We need the link between shoulder and elbow of a handling arm. Datum: shoulder axis, z toward the elbow axis at 330, x forward, y crosswise, mm.

Shoulder: the link swings in a 104 gap. A gear hub, Ø112 with eight M5 on Ø100 and a slot for a 4 mm dowel at (50, 0), bears at y 34. Opposite, a hollow Ø112 journal, eight M4 on Ø88, seats at y −45; leads pass its 76 bore.

Elbow: a 94 wide housing swings between our cheeks. Gear Ø90, sixteen M3 on Ø84, seat y 60; bearing Ø80 × 7, outer face y −64; seals Ø78 × 5. At 70° down the forearm folds in, sweeping a 66 radius about a line 35 above the elbow axis.

Inside: a motor 60 square, 100 long; its plate has M4 at (−59, 181.9), (19, 193.9), y 64. Cable plate: M3 at (−29, 218), (29, 180); board: M3 at (2, 236), (26, 236); both y −61. Covers at y ±76.

Peaks: 333 N m shoulder, 107 elbow. Coolant. 5,000 yearly; no boring above Ø100.

The link has to be narrow at one end and a fork at the other. It is 100 mm wide at the shoulder, then steps out between z 113 and 155 so that cheeks with a 100 mm gap can take the elbow. Motor, belt and leads fill the hollow.

A closed, branching hollow calls for sand cores, so I use A356 in a gravity die, with 4 mm walls. Both sides of the fork are open to flat lands at y ±76, through which the motor and cable plate go in.

The hub's eight screws are reached from the far side, through 9.5 mm holes under the journal's seat; an 8 mm wall lies under their heads. The two Ø112 seats are milled on a circular path in one clamping, with the table turned between them, as no boring head reaches them. Their lands are only 3 and 5 mm long and end at floors, so a hone can't work them.

The fork's root has a scoop of 70 mm radius, which leaves the folded forearm 4 mm. Two cast bosses there carry end pads for the elbow.

CAD program (FreeCAD, mm):

```python
"""Upper arm."""

import math
import FreeCAD as App
import Part
from FreeCAD import Vector

ARM_LENGTH = 330  # J2 to J3
ELBOW_OFFSET = 35  # J3 to the J4 line
J3_TRAVEL = (-205, 70)
X, Y, Z = Vector(1, 0, 0), Vector(0, 1, 0), Vector(0, 0, 1)
DRIVE, IDLE = 1, -1  # the sign of y on the belt side and on the harness side
WALL = 4
DRAFT = math.tan(math.radians(1.2))
STOCK = 1.5  # on cast faces that are machined
LEAD_IN = 0.5
SLIDE = 0.03
FLOAT = 0.5
MARK = (2, 1.2)  # a drilled witness dot. Two face each other across each joint at its zero, and tell the encoder's right turn after a battery, belt or motor change
PITCH = {3: 0.5, 4: 0.7}
CLEAR = {5: 5.5}
J2_HUB_D, J2_HUB_REACH, J2_HUB_BOLTS = 112, 32, (100, 8, 5)
J3_RING_D, J3_RING_BOLTS, J3_HUB_D = 90, (84, 16, 3), 70
J3_RING_TURN = 4
DOWEL = (4, 10)
DOWEL_DEPTH = 5
J3_BEARING = (65, 80, 7)
J3_SEAL = (70, 78, 5)
SEAL_LEDGE = 1.5  # of an idle cheek, on which its seal stops
J3_BELT = (5, 84, 18, 24)  # pitch, teeth, motor teeth, input teeth
BUMPER, BUMPER_BOSS = (18, 50, 5), 6
BUMPERS = [(-57, 212, -26), (23, 228, 72)]


def centres(pitch, teeth, motor_teeth, input_teeth):
    """The distance between the two pulleys of a belt."""
    free = pitch * (teeth - (motor_teeth + input_teeth) / 2)
    step = pitch * (input_teeth - motor_teeth) / math.pi
    return round((free + math.sqrt(free**2 - 2 * step**2)) / 4, 2)


J2_SEAT = 66
ARM = [(0, ARM_LENGTH, 52), (520, 125, 602), (0, 0, 69), (490, 175, -450)]
ARM_HALF, FORK_GAP, FORK_LAND, FORK_HALF = 50, 50, 76, 93  # half widths
ARM_STEP, ARM_EDGE = (113, 155), 10
FORK_ROOT = [(-110, 179), (-6, 231), (12, 231), (41, 128)]  # clears the elbow
FORK_SCOOP = [(112, 110), (140, 185), (140, 260)]  # in that root: diameter and x about the forearm at the lower end of J3, which it clears however it is rolled
ARM_SCREWS = {
    IDLE: [(-45.2, 338.5), (45.4, 322.5), (-61.5, 254), (39, 254), (-74.5, 157), (35, 157)],
    DRIVE: [(-54, 295), (42.5, 292), (-67.5, 225), (36.5, 225), (-74.5, 157), (35, 157)],
}
J3_SEAT, J3_WEB, J3_MOTOR_X = 60, 64, -20
J3_MOTOR_Z = round(ARM_LENGTH - math.sqrt(centres(*J3_BELT) ** 2 - J3_MOTOR_X**2), 2)
J3_EARS = [(-39, 8), (39, 20)]
ARM_BOARD = (14, 236)
ARM_SHELF_Y = -61
ARM_PLATE_SCREWS = [(-29, 218), (29, 180)]
ENCODER_BOARD_HOLES = [(-12, 0), (12, 0)]


def outline(circles, inset=0, y=0):
    """A side view that runs anticlockwise round circles (x, z, radius) and along the tangents between them."""
    rounds = [(Vector(x, y, z), r - inset) for x, z, r in circles]
    pairs = list(zip(rounds, rounds[1:] + rounds[:1]))
    normals = [math.atan2((b - a).z, (b - a).x) - math.acos((p - q) / (b - a).Length) for (a, p), (b, q) in pairs]
    edges = []
    for k, ((a, p), (b, q)) in enumerate(pairs):
        sweep = (normals[k] - normals[k - 1]) % math.tau - math.tau * (p < 0)
        ways = [Vector(math.cos(t), 0, math.sin(t)) for t in (normals[k - 1], normals[k - 1] + sweep / 2, normals[k])]
        edges.append(Part.Arc(*[a + way * p for way in ways]).toShape())
        edges.append(Part.LineSegment(a + ways[2] * p, b + ways[2] * q).toShape())
    return Part.Wire(edges)


def prism(circles, *levels):
    """A side view drawn along y through levels (y, inset)."""
    return Part.makeLoft([outline(circles, inset, y) for y, inset in levels], True, True)


def slab(points, way, radii):
    """A polygon, with its corners rounded, drawn along way."""
    corners = []
    for k, (p, r) in enumerate(zip(points, radii)):
        u = (p - points[k - 1]).normalize()
        v = (points[(k + 1) % len(points)] - p).normalize()
        half = u.getAngle(v) / 2
        reach = r * math.tan(half)
        middle = p + (v - u).normalize() * (r / math.cos(half) - r)
        corners.append((p - u * reach, middle, p + v * reach))
    edges = []
    for k, (start, middle, end) in enumerate(corners):
        edges.append(Part.LineSegment(corners[k - 1][2], start).toShape())
        if radii[k]:
            edges.append(Part.Arc(start, middle, end).toShape())
    return Part.Face(Part.Wire(edges)).extrude(way)


def block(x, y, z):
    """A box between two values of x, y and z."""
    return Part.makeBox(*[abs(b - a) for a, b in (x, y, z)], Vector(min(x), min(y), min(z)))


def spun(profile, at=Vector(0, 0, 0), way=Z):
    """A closed profile of (diameter, height) revolved about way."""
    out = X if way.y else way.cross(Y)
    points = [at + out * (p[0] / 2) + way * p[1] for p, q in zip(profile, profile[-1:] + profile) if p != q]
    return Part.Face(Part.makePolygon(points + points[:1])).revolve(at, way, 360)


def boss(x, z, d, y0, y1):
    return Part.makeCylinder(d / 2, abs(y1 - y0), Vector(x, min(y0, y1), z), Y)


def circle_of(bolts, at, start=0.5):
    """The points of a bolt circle (diameter, count, thread) round y; start counts in pitches from +x."""
    d, count, _ = bolts
    turns = [math.tau * (k + start) / count for k in range(count)]
    return [at + (X * math.cos(t) + Z * math.sin(t)) * (d / 2) for t in turns]


def bumper_bosses():
    long, wide = BUMPER[0] / 2 + 1, BUMPER[1] / 2 + 1
    bosses = []
    for x, z, angle in BUMPERS:
        pad = block((-long, long), (-wide, wide), (-BUMPER_BOSS - BUMPER[2], -BUMPER[2]))
        pad.rotate(Vector(0, 0, 0), Y, angle)
        pad.translate(Vector(x, 0, z))
        bosses.append(pad)
    return bosses


def on_side(points, y):
    return [Vector(x, y, z) for x, z in points]


def moved(points, x, z):
    return [(x + u, z + v) for u, v in points]


def tap_drill(d, depth, kind):
    """Diameter and depth of the hole under a thread."""
    return round(d - PITCH[d], 2), depth + (1.6 if "flat" in kind else 3) * PITCH[d]


def holes(points, way, d, depth, kind="drilled"):
    """What holes take away: drilled, flat, reamed, tapped or flat tapped."""
    drill_d, drill_depth = tap_drill(d, depth, kind) if "tapped" in kind else (d, depth)
    tip = drill_depth + 0.18 * drill_d * ("flat" not in kind)
    profile = [(0, 0), (d, 0), (d, depth), (drill_d, depth), (drill_d, drill_depth), (0, tip)]
    return [spun(profile, point, way) for point in points]


def bore(at, way, steps):
    """What a stepped bore takes away. Its steps are (diameter, depth), widest first, and those that have room for it get a chamfer."""
    profile, wide, top = [(0, 0)], math.inf, 0
    for d, depth in steps:
        profile += [(d + 2 * LEAD_IN, top), (d, top + LEAD_IN)] if wide - d >= 9 else [(d, top)]
        profile.append((d, depth))
        wide, top = d, depth
    return [spun(profile + [(0, top)], at, way)]


def witness(at, way):
    """A zero mark on the face at a point."""
    return holes([at - way * 0.5], way, *MARK)


def seat_core(at, way, steps, cored):
    """The sand in a stepped seat that goes right through its wall. It leaves stock on each step."""
    profile, top = [(0, -STOCK)], -STOCK
    for d, depth in steps[:-1]:
        profile += [(d - 2 * STOCK, top), (d - 2 * STOCK, depth - STOCK)]
        top = depth - STOCK
    end = steps[-1][1] - 1
    return spun(profile + [(cored, top), (cored, end), (0, end)], at, way)


def drive_seat():
    """Seat and seal of the J3 reducer, which goes into its cheek from outside."""
    _, seal_d, seal_t = J3_SEAL
    depth = FORK_LAND - J3_SEAT
    steps = ((J3_RING_D, depth), (seal_d, depth + seal_t), (J3_HUB_D + 2, FORK_LAND - FORK_GAP + 1))
    return Vector(0, FORK_LAND, ARM_LENGTH), Y * -1, steps


def idle_seat():
    """Seat and seal of the bearing that faces a reducer, in line with the reducer's seat. A floating one slides in its seat, and stays clear of the floor."""
    (_, d, t), (hub_d, seal_d, seal_t) = J3_BEARING, J3_SEAL
    d, t = d + SLIDE, t + FLOAT
    depth = SEAL_LEDGE + seal_t + t
    return Vector(0, -FORK_GAP - depth, ARM_LENGTH), Y, ((d, t), (seal_d, t + seal_t), (hub_d + 2, depth + 1))


J2_HUB_Y = J2_SEAT - J2_HUB_REACH
J2_HUB_WALL = 8
J3_SLOTS = moved(J3_EARS, J3_MOTOR_X, J3_MOTOR_Z)
J3_REDUCER_SEAT = drive_seat()
J3_BEARING_SEAT = idle_seat()
J3_IDLE_FACE = J3_BEARING_SEAT[0].y
TRUNNION_PILOT = 5
TRUNNION = (TRUNNION_PILOT - ARM_HALF, 76, (88, 8, 4))  # its seat, its bore and its screws
J3_IDLE_FACE_D = 82.8  # it leaves the gasket a land inside the cover's screws
ARM_POSTS = ARM_PLATE_SCREWS + moved(ENCODER_BOARD_HOLES, *ARM_BOARD)
J3_POCKET = ((-68, 28), (163, 208))  # machined for the motor plate


def hub_side():
    """What a link has for the reducer's hub on one side and for the trunnion on the other. A driver reaches the hub's screws through holes under the trunnion,
    inside its O-ring."""
    seat, _, bolts = TRUNNION
    hub, trunnion = Vector(0, J2_HUB_Y, 0), Vector(0, seat, 0)
    return {
        "J2 hub seat": bore(Vector(0, ARM_HALF, 0), Y * -1, ((J2_HUB_D + 1, ARM_HALF - J2_HUB_Y - 3), (J2_HUB_D, ARM_HALF - J2_HUB_Y))),
        "J2 hub screws": holes(circle_of(J2_HUB_BOLTS, hub), Y * -1, CLEAR[J2_HUB_BOLTS[2]], J2_HUB_WALL + 2),
        "J2 hub dowel": holes(circle_of(J2_HUB_BOLTS, hub, 0)[:1], Y * -1, DOWEL[0], DOWEL_DEPTH, "reamed"),
        "J2 trunnion seat": bore(Vector(0, -ARM_HALF, 0), Y, ((J2_HUB_D, ARM_HALF + seat),)),
        "J2 driver holes": holes(circle_of(J2_HUB_BOLTS, trunnion), Y, 9.5, J2_HUB_Y - J2_HUB_WALL - seat, "flat"),
        "J2 trunnion screws": holes(circle_of(bolts, trunnion, 0), Y, bolts[2], 10, "tapped"),
    }


J3_RING_SCREWS = circle_of(J3_RING_BOLTS, Vector(0, J3_SEAT, ARM_LENGTH), J3_RING_TURN * J3_RING_BOLTS[1] / 360)
ARM_FEATURES = {
    "J3 reducer seat": bore(*J3_REDUCER_SEAT),
    "J3 reducer screws": holes(J3_RING_SCREWS, Y * -1, J3_RING_BOLTS[2], 7, "flat tapped"),
    **hub_side(),
    "J3 motor plate screws": holes(on_side(J3_SLOTS, J3_WEB), Y * -1, 4, 10, "tapped"),
    "belt cover screws": holes(on_side(ARM_SCREWS[DRIVE], FORK_LAND), Y * -1, 3, 10.5, "tapped"),
    "J3 bearing seat": bore(*J3_BEARING_SEAT),
    "plate and board screws": holes(on_side(ARM_POSTS, ARM_SHELF_Y), Y, 3, 6, "tapped"),
    "harness cover screws": holes(on_side(ARM_SCREWS[IDLE], -FORK_LAND), Y, 3, 10.5, "tapped"),
    "J2 mark": witness(Vector(0, -ARM_HALF, 86), Y),
    "J3 mark": witness(Vector(0, -FORK_GAP - 4, ARM_LENGTH + 51), Z * -1),
}


def arm_skin(inset=0):
    """The upper arm with both covers, or the room inside: a bowed side view, cut to a front view that steps out to the fork."""
    low, high = ARM_STEP
    steps = [(ARM_HALF, -90), (ARM_HALF, low + 0.4 * inset), (FORK_HALF, high + 0.4 * inset), (FORK_HALF, 400)]
    points = [Vector(-120, 0, -90)] + [Vector(-120, inset - y, z) for y, z in steps] + [Vector(-120, 0, 400)]
    front = slab(points, X * 240, [0, 0, 24 + inset, 22 - inset, 0, 0])
    half = prism(ARM, (-100, inset + 100 * DRAFT), (0, inset)).common(front).Solids[0]
    sides = []
    for f in half.Faces:
        u0, u1, v0, v1 = f.ParameterRange
        if f.CenterOfMass.y < -1 and abs(f.normalAt((u0 + u1) / 2, (v0 + v1) / 2).y) > 0.3:
            sides.append(f)
    side_edges = [e for f in sides for e in f.Edges]
    rim = [e for e in side_edges if sum(e.isSame(g) for g in side_edges) == 1]
    half = half.makeFillet(ARM_EDGE - inset, rim)
    return half.fuse(half.mirror(Vector(0, 0, 0), Y)).removeSplitter()


def fork_gap(grow=0):
    """The gap between the upper arm's cheeks, in which the elbow swings, and the scoop that the forearm folds into."""
    root = [(x - 0.5 * grow * (x > 0), z - 1.15 * grow - grow * (x > 50)) for x, z in FORK_ROOT]
    points = on_side(root + [(80, root[-1][1]), (80, 410), (-110, 410)], -FORK_GAP - grow)
    gap = slab(points, Y * (2 * (FORK_GAP + grow)), [12] * len(points))
    profile = [(0, FORK_SCOOP[0][1])] + [(d + 2 * grow, x) for d, x in FORK_SCOOP] + [(0, FORK_SCOOP[-1][1])]
    scoop = spun(profile, Z * ELBOW_OFFSET, X)
    scoop.rotate(Vector(0, 0, 0), Y, J3_TRAVEL[1])
    scoop.translate(Z * ARM_LENGTH)
    scoop = scoop.common(block((0, 80), (-FORK_GAP - grow, FORK_GAP + grow), (0, ARM_LENGTH)))
    return gap.fuse(scoop).removeSplitter()


def arm_form():
    """The upper arm as cast: its outside, and the sand cores with their prints."""
    land, hub_d, (seat, bore_d, _) = FORK_LAND + STOCK, J2_HUB_D, TRUNNION
    outside = arm_skin().common(block((-120, 120), (-land, land), (-100, 420)))
    outside = outside.cut(spun([(0, J2_HUB_Y + STOCK), (hub_d - 5, J2_HUB_Y + STOCK), (hub_d - 2, ARM_HALF + 1), (0, ARM_HALF + 1)], way=Y))

    room = arm_skin(WALL).cut(fork_gap(WALL))
    room = room.cut(boss(0, 0, hub_d + 8, J2_HUB_Y - J2_HUB_WALL - STOCK, ARM_HALF))
    room = room.cut(boss(0, 0, hub_d + 8, -ARM_HALF, seat + 8))
    room = room.cut(boss(0, ARM_LENGTH, 100, J3_IDLE_FACE - STOCK, J3_SEAT + 5))
    ledge = (J3_WEB - 8, J3_WEB + STOCK)
    room = room.cut([block((-90, J3_MOTOR_X - 32), ledge, (165, 200)), block((J3_MOTOR_X + 32, 50), ledge, (184, 206))])
    room = room.cut([boss(x, z, 7, ARM_SHELF_Y - STOCK, -FORK_GAP) for x, z in ARM_POSTS])
    for side in (DRIVE, IDLE):
        room = room.cut([boss(x, z, 9, side * (FORK_GAP + 2), side * land) for x, z in ARM_SCREWS[side]])
    for seat_bore in (J3_REDUCER_SEAT, J3_BEARING_SEAT):
        room = room.fuse(seat_core(*seat_bore, J3_HUB_D - 2))
    room = room.fuse(spun([(0, 30), (bore_d, 30), (bore_d, ARM_HALF), (bore_d - 2, ARM_HALF + 20), (0, ARM_HALF + 20)], way=Y * -1))
    return outside, [room.removeSplitter(), fork_gap().cut(bumper_bosses())]


arm, cores = arm_form()
(x0, x1), (z0, z1) = J3_POCKET
for core in cores:
    arm = arm.cut(core)
arm = arm.cut([block((-120, 120), (s * FORK_LAND, s * 100), (100, 420)) for s in (DRIVE, IDLE)])
arm = arm.cut(slab(on_side([(x0, z0), (x1, z0), (x1, z1), (x0, z1)], J3_WEB), Y * 15, [5.5] * 4))
arm = arm.cut(boss(0, ARM_LENGTH, J3_IDLE_FACE_D, J3_IDLE_FACE, -FORK_LAND))
arm = arm.cut([boss(x, z, 10, ARM_SHELF_Y, -FORK_LAND) for x, z in ARM_POSTS])
for feature in ARM_FEATURES.values():
    arm = arm.cut(feature)

result = arm.removeSplitter()
Part.show(result)
```
